Each side of the robot's head ends in an oval ear that holds a speaker and also keeps the visor in place. The same part fits left and right, 300 a year, painted white.

Datum: the outer face of the visor, flat here, and the ear's centre. The visor is 2 mm acrylic and cracks if a screw clamps it. It has an upright slot 6.8 mm wide, and an opening for the speaker. Behind it, 5.2 mm below the datum, are the faces of two M3 threaded inserts, 17.5 mm above and below the centre. The inserts are 4 mm wide and lie flush in ABS tabs. Ribs beside the tabs leave the visor 0.3 mm of room behind it, which narrows to 0.1 mm toward its upper and lower edges. The visor's end is an oval of 92 × 65 mm; stay within it.

The speaker is 44 × 22 × 10 mm, wider than high. An oval grille, 66 × 44 mm and 1.5 mm thick, is bonded over it and should lie flush. The screws must be hidden or sunk below the grille. Keep the ear within 10 mm of the visor.

The visor must be held without being clamped. So the ear has two pegs, 6.4 mm across and 5.5 mm long, that pass through the visor's slot and stand on the inserts. The M3 screws run down through the pegs, and their force goes from nylon to the inserts and the ABS round them, since only a ring 0.3 mm wide of each peg meets its insert. The ear's flat back only keeps the acrylic from coming off. Pegs of 5.2 mm, just the depth of the inserts, would have no length to spare: powder printing can leave one 0.3 mm short, and the visor has only 0.1 mm of room at the ear's upper and lower ends, so the screws could still clamp it. At 5.5 mm, one 0.3 mm short still measures 5.2 mm and leaves the visor its room. The ear's back lies 0.3 mm off the visor, and its outer face stands 9.3 mm out.

With pegs, pockets and an oval rim in one small piece, I print it in PA12 powder; 300 a year wouldn't repay a mould. It is then painted.

The body is 86 × 60 mm and 9 mm thick, with a 4 mm radius on its outer edge. A window of 44.4 × 22.4 mm takes the speaker with 0.2 mm all round for glue. A recess 1.6 mm deep lets the grille lie flush on its bond.

The screw heads sit in 6.4 mm counterbores on a floor 4 mm thick, well below the grille. Between each peg and the speaker's window 3.1 mm of material remains.

The part in build123d (millimetres):

```python
"""Ear."""

from build123d import *

BOND = 0.1  # glue line
EAR_L = 86
EAR_H = 60
EAR_T = 9
GRILLE_L, GRILLE_H, GRILLE_T = 66, 44, 1.5
CLEAR = {3: 3.4, 4: 4.5, 5: 5.5, 6: 6.6, 8: 9, 10: 11}  # clearance holes
SPEAKER, EAR_SCREWS, EAR_FLOOR = (44, 22, 10), [(0, -17.5), (0, 17.5)], 4
EAR_PEG_D = 6.4
EAR_PEG_L = 5.5  # the inserts lie 5.2 deep; a peg may be printed 0.3 short
HIGH = (Align.CENTER, Align.CENTER, Align.MAX)
UP = (0, 0, 1)


def facing(point, way=UP):
    """A place whose z points the given way."""
    return Plane(point, z_dir=way).location


def level(points, z, way=UP):
    return [facing((x, y, z), way) for x, y in points]


def bore(places, d, depth):
    with Locations(*places):
        Cylinder(d / 2, depth, align=HIGH, mode=Mode.SUBTRACT)


def pierce(places, d, reach=15):
    with Locations(*places):
        Cylinder(d / 2, 2 * reach, mode=Mode.SUBTRACT)


with BuildPart() as ear:
    with BuildSketch():
        Ellipse(EAR_L / 2, EAR_H / 2)
    extrude(amount=EAR_T)
    fillet(ear.edges().group_by(Axis.Z)[-1], 4)
    with BuildSketch(Plane.XY.offset(EAR_T)):
        Ellipse(GRILLE_L / 2 + 0.3, GRILLE_H / 2 + 0.3)
    extrude(amount=-GRILLE_T - BOND, mode=Mode.SUBTRACT)
    Box(SPEAKER[0] + 4 * BOND, SPEAKER[1] + 4 * BOND, 30, mode=Mode.SUBTRACT)
    with Locations(*EAR_SCREWS):
        Cylinder(EAR_PEG_D / 2, EAR_PEG_L, align=HIGH)
    bore(level(EAR_SCREWS, EAR_T), 6.4, EAR_T - EAR_FLOOR)
    pierce(level(EAR_SCREWS, 0), CLEAR[3])

result = ear.part
```
